- In a robot's wrist, this part is turned by the pitch servo and carries the roll servo. Two are needed a year.
- Datum: the pitch axis and the face of the pitch servo's horn.
- Horn: 24 mm across, four M3 on 18 mm. On the part's other side a hollow bearing pin, with a 25 mm flange and a 9.95 mm spigot, shares these screws and must run true. The horn's centre screw goes in through the pin.
- Roll servo: its axis crosses the pitch axis at a right angle, 23 mm above the horn's face. Case 40.4 x 20 mm; ear holes on 49.5 x 10 mm, their centre 10.1 mm off the output. The case reaches 14 mm behind the ears.
- A fixed plate's corner lies 24 mm from the pitch axis; the wrist swings 90° each way past it.
- Pitch servo peak: 5.4 N m.

Two servo faces at a right angle make an L, and one folded sheet gives it without a joint. It is laser-cut from 3 mm S355, bent to a 4 mm inside radius and zinc plated.

The upright face stands 40 mm from the pitch axis. The roll servo's case then ends at 26 mm and swings past the fixed corner at 24 mm.

The foot is 26 mm wide and rounded about the axis, to cover the horn and the pin's flange. Its 10 mm hole is reamed after bending, because it centres the pin. Nothing centres the yoke on the horn, though: M3 screws in 3.4 mm holes let it sit 0.2 mm off, and the pin would then run out by 0.4 mm. So before the four screws are tightened, the horn is turned on its servo and the yoke tapped over until a dial gauge on the pin shows 0.05 mm or less. The upright widens to a 58 x 30 mm frame round the servo's window, with four 3.4 mm ear holes.

Steel is for stiffness. The pitch torque twists the strip above the bend: 5.4 N m on 26 x 3 mm is about 74 MPa in shear. Aluminium of that thickness would twist three times as far.

The model, in CadQuery:

```python
"""Wrist yoke. Origin: on the pitch axis, 9.1 mm above the horn's face; z runs along that axis, away from the horn, and x along the roll servo's axis."""

import cadquery as cq

CLEAR = {3: 3.4, 4: 4.5, 5: 5.5, 6: 6.6, 8: 9, 10: 11}  # ISO 273 medium clearance holes
WALL = 3  # the sheet's thickness
BEND_R = 4  # inside radius in 3 mm sheet
FORE_WEB_Z = -25
YOKE_W, YOKE_FACE_X, ROLL_Z, ROLL_FRAME_W = 26, 40, 14, 30
PIN_PILOT = 10
SERVO_L = 40.4
SERVO_W = 20
SERVO_AXIS = 10.1
SERVO_EAR_T = 2.5
SERVO_MID = SERVO_AXIS - SERVO_L / 2
SERVO_EARS = [(SERVO_MID + x, y) for x in (-24.75, 24.75) for y in (-5, 5)]
SERVO_WINDOW, SERVO_CORNER = (SERVO_L + 0.6, SERVO_W + 0.6), 1.6
HORN_TOP = 18.4
HORN_PCD = 18
RIGHT = (1, 0, 0)
FRONT = (0, -1, 0)

PITCH_SERVO_Z = FORE_WEB_Z - SERVO_EAR_T
YOKE_Z = PITCH_SERVO_Z + HORN_TOP


def servo_seat(thick, ear_hole, at):
    """Window and ear holes for a standard-size servo whose output stands on at."""
    window = (
        cq.Workplane(at)
        .center(SERVO_MID, 0)
        .rect(*SERVO_WINDOW)
        .extrude(thick)
        .edges("|X")
        .fillet(SERVO_CORNER)
    )
    ears = cq.Workplane(at).pushPoints(SERVO_EARS).circle(ear_hole / 2).extrude(thick)
    return window.add(ears).combine()


def servo_frame(thick, at):
    """A plate round a servo's ears, with the output on the origin of at."""
    return (
        cq.Workplane(at)
        .center(SERVO_MID, 0)
        .rect(58, ROLL_FRAME_W)
        .extrude(thick)
        .edges("|X")
        .fillet(4)
    )


ROLL_SEAT = cq.Plane(origin=(YOKE_FACE_X - WALL, 0, ROLL_Z), xDir=FRONT, normal=RIGHT)
HORN_FACE = cq.Workplane("XY", origin=(0, 0, YOKE_Z))

folded = (
    cq.Workplane("XZ")
    .moveTo(0, YOKE_Z)
    .lineTo(YOKE_FACE_X - BEND_R - WALL, YOKE_Z)
    .tangentArcPoint((BEND_R + WALL, BEND_R + WALL))
    .lineTo(YOKE_FACE_X, ROLL_Z)
    .lineTo(YOKE_FACE_X - WALL, ROLL_Z)
    .lineTo(YOKE_FACE_X - WALL, YOKE_Z + WALL + BEND_R)
    .tangentArcPoint((-BEND_R, -BEND_R))
    .lineTo(0, YOKE_Z + WALL)
    .close()
    .extrude(YOKE_W / 2, both=True)
)

yoke = (
    folded
    .union(HORN_FACE.circle(YOKE_W / 2).extrude(WALL))
    .union(servo_frame(WALL, ROLL_SEAT))
    .cut(servo_seat(WALL, CLEAR[3], ROLL_SEAT))
    .cut(HORN_FACE.polarArray(HORN_PCD / 2, 45, 360, 4).circle(CLEAR[3] / 2).extrude(WALL))
    .cut(HORN_FACE.circle(PIN_PILOT / 2).extrude(WALL))  # locates the wrist pin
)

result = yoke
```
